This panel closes the left mast upright of a driverless stacker and hides the cables beside it, 300 a year. Measure x outward from the rail's outer face, y back from its front, z from the floor. The rail is 120 deep and ends at z = 1732. Its back has M5 threads at x = -9, z = 400, 890, 1270 and 1520. Two spacers with M5 threads end at x = 30, y = 49 and 85, z = 1645. A lifting plate 15 thick stands on the rail's outer face at the top. Below the panel, a steel apron on the same face ends at z = 235. The panel carries a signal lamp with an M22 neck at y = 67, z = 1612. It also carries a charging block, with an M5 screw at y = 67, z = 406, and two live 48 V posts, 11.5 across corners, at y = 22, z = 384 and 428. Cables pass forward near z = 406, 860 and 1674. Allow for knocks by hand.

A tall, thin cover that must stay straight wants returns on its long edges. I laser cut it from 2 mm S235 and bend it into a U round the rail: a front return of 31, a side of 122 and a rear return of 53. The rear return laps the rail's back and takes four screws there. Two more go through the side into the spacers. A small flange closes the outer half of the top and stops 1 mm short of the lifting plate. That plate's front lies at y = 46 there, so ahead of it a slot about 16 by 44 stays open beside the rail. This misses the brief: the cables show from above, and a dropped screw can fall toward the live posts. The flange must gain a tongue there, from y = 6 to 40 and in to x = 1, cut in the same flat.

The front return is notched at three heights for the cables. Each notch leaves 9 mm at the corner, so the edge stays in one piece. The live posts pass through 18 mm holes, which keeps about 3 mm of air round each. The lamp has a 22.5 hole. Laser cutting makes every opening in the flat, before bending and coating.

The model, in CadQuery:

```python
"""Side panel left. Here x counts from the truck's middle and y from its nose, so the brief's datum lies at x = 371, y = 252; z counts from the floor."""

import cadquery as cq

RAIL_DEEP = 120
OUTER_X, OUTER_Y, MAST_TOP = 371, 252, 1732  # back of the web, front flange, top
EYE_T = 15
PANEL_X, PANEL_T, PANEL_LOW, PANEL_REAR_X = 403, 2, 237, 350
PANEL_SCREW_X, PANEL_SCREW_Z, PANEL_TOP_SCREWS = 362, (400, 890, 1270, 1520), [(301, 1645), (337, 1645)]
PANEL_NOTCHES = [(825, 895), (1648, 1700)]
DOME_AT = (319, 1612)
BUTTON_HOLE = 22.5
CHARGE_Y = 274
CHARGE_Z = 406
CONTACT_PITCH = 44
CONTACT_SCREWS = 45
CLEAR = {3: 3.4, 4: 4.5, 5: 5.5, 6: 6.6, 8: 9, 10: 11, 12: 13.5, 16: 17.5}
SIDES = (1, -1)

inner, rear, r = PANEL_X - PANEL_T, OUTER_Y + RAIL_DEEP + PANEL_T, PANEL_T
bend = r + PANEL_T  # outside radius of the bends


def holes(d, points):
    """Cutters through the side wall at points (y, z)."""
    return cq.Workplane("YZ", origin=(inner, 0, 0)).pushPoints(points).circle(d / 2).extrude(PANEL_T)


# side wall with its front and rear flanges
panel = (
    cq.Workplane("XY", origin=(0, 0, PANEL_LOW))
    .moveTo(OUTER_X + 1, OUTER_Y)
    .lineTo(PANEL_X - bend, OUTER_Y)
    .tangentArcPoint((PANEL_X, OUTER_Y + bend), relative=False)
    .lineTo(PANEL_X, rear - bend)
    .tangentArcPoint((PANEL_X - bend, rear), relative=False)
    .lineTo(PANEL_REAR_X, rear)
    .lineTo(PANEL_REAR_X, rear - PANEL_T)
    .lineTo(inner - r, rear - PANEL_T)
    .tangentArcPoint((inner, rear - bend), relative=False)
    .lineTo(inner, OUTER_Y + bend)
    .tangentArcPoint((inner - r, OUTER_Y + PANEL_T), relative=False)
    .lineTo(OUTER_X + 1, OUTER_Y + PANEL_T)
    .close()
    .extrude(MAST_TOP - 2 * PANEL_T - PANEL_LOW)
)

# lid, bent in from the top of the side wall
lid = (
    cq.Workplane("XZ", origin=(0, OUTER_Y + 6, 0))
    .moveTo(PANEL_X, MAST_TOP - 10)
    .lineTo(PANEL_X, MAST_TOP - bend)
    .tangentArcPoint((PANEL_X - bend, MAST_TOP), relative=False)
    .lineTo(OUTER_X + EYE_T + 1, MAST_TOP)
    .lineTo(OUTER_X + EYE_T + 1, MAST_TOP - PANEL_T)
    .lineTo(inner - r, MAST_TOP - PANEL_T)
    .tangentArcPoint((inner, MAST_TOP - bend), relative=False)
    .lineTo(inner, MAST_TOP - 10)
    .close()
    .extrude(-(rear - OUTER_Y - 12))
)
panel = panel.union(lid)

# notches in the front flange
for low, high in PANEL_NOTCHES + [(CHARGE_Z - 50, CHARGE_Z + 50)]:
    notch = cq.Workplane("XY").box(PANEL_X - 9 - OUTER_X, PANEL_T, high - low, centered=False)
    panel = panel.cut(notch.translate((OUTER_X, OUTER_Y, low)))

# screw holes in the rear flange
rear_screws = (
    cq.Workplane("XZ", origin=(0, rear, 0))
    .pushPoints([(PANEL_SCREW_X, z) for z in PANEL_SCREW_Z])
    .circle(CLEAR[5] / 2)
    .extrude(PANEL_T)
)

# holes in the side wall
panel = (
    panel.cut(rear_screws)
    .cut(holes(CLEAR[5], PANEL_TOP_SCREWS))
    .cut(holes(BUTTON_HOLE, [DOME_AT]))
    .cut(holes(18, [(CHARGE_Y, CHARGE_Z + s * CONTACT_PITCH / 2) for s in SIDES]))
    .cut(holes(CLEAR[5], [(CHARGE_Y + CONTACT_SCREWS, CHARGE_Z)]))
)

result = panel
```
